Two supports are needed, one under each end of a feeder's base plate (125 mm wide, 5 mm thick). They lift the plate off the table and take the bolts that hold the station down.

From the support's centre, with y along it:

- M4 screws come down through the plate at y = ±56 and reach 7 mm below its underside.
- M6 bolts come up through the table at y = ±38.
- At the left end only, two M5 screws of an air cylinder's foot come down at y = ±16, 3 mm off the centre line toward the plate's outer edge. They reach 10 mm below the plate. A hand on the cylinder's tail can pull each with about 2.3 kN.
- Tied air tubes, 8 mm high, pass under the plate beside the supports.

A length of 16 x 12 mm aluminium flat bar does this with one saw cut and six tapped holes. The 12 mm height clears the 8 mm tubes and gives the foot's M5 screws their full 10 mm of thread, two diameters, which suits the 2.3 kN pull.

All holes are tapped right through. The M6 bolts can then come from below and the other screws from above, with no blind depths to watch and no nuts to hold under the plate.

The M5 pair sits 5 mm from the bar's edge, leaving 2.5 mm of wall outside the thread. Only the left end uses it, but I drill it in both bars. One drawing then serves both ends: the right-hand bar is simply turned round, and its spare holes do no harm.

The model, in FreeCAD:

```python
"""End bar."""

import FreeCAD as App
import Part
from FreeCAD import Vector

PLATE_W = 125
BAR_W = 16
BAR_H = 12
CORNER_Y = 56
TABLE_HOLE_Y = 38  # M6 in the end bars, for bolts up through the cell's table
BRACKET_X = 17
FOOT_HOLE = 12
FOOT_HOLE_Y = 16
FOOT_HOLES = [(BRACKET_X - FOOT_HOLE, y) for y in (-FOOT_HOLE_Y, FOOT_HOLE_Y)]
END_BAR_HOLES = {4: [(0, y) for y in (-CORNER_Y, CORNER_Y)], 5: [(x - BAR_W / 2, y) for x, y in FOOT_HOLES], 6: [(0, y) for y in (-TABLE_HOLE_Y, TABLE_HOLE_Y)]}

bar = Part.makeBox(BAR_W, PLATE_W, BAR_H, Vector(-BAR_W / 2, -PLATE_W / 2, 0))
for size, places in END_BAR_HOLES.items():
    for x, y in places:
        bar = bar.cut(Part.makeCylinder(size / 2, BAR_H + 2, Vector(x, y, -1)))  # M4, M5, M6

result = bar
Part.show(result)
```
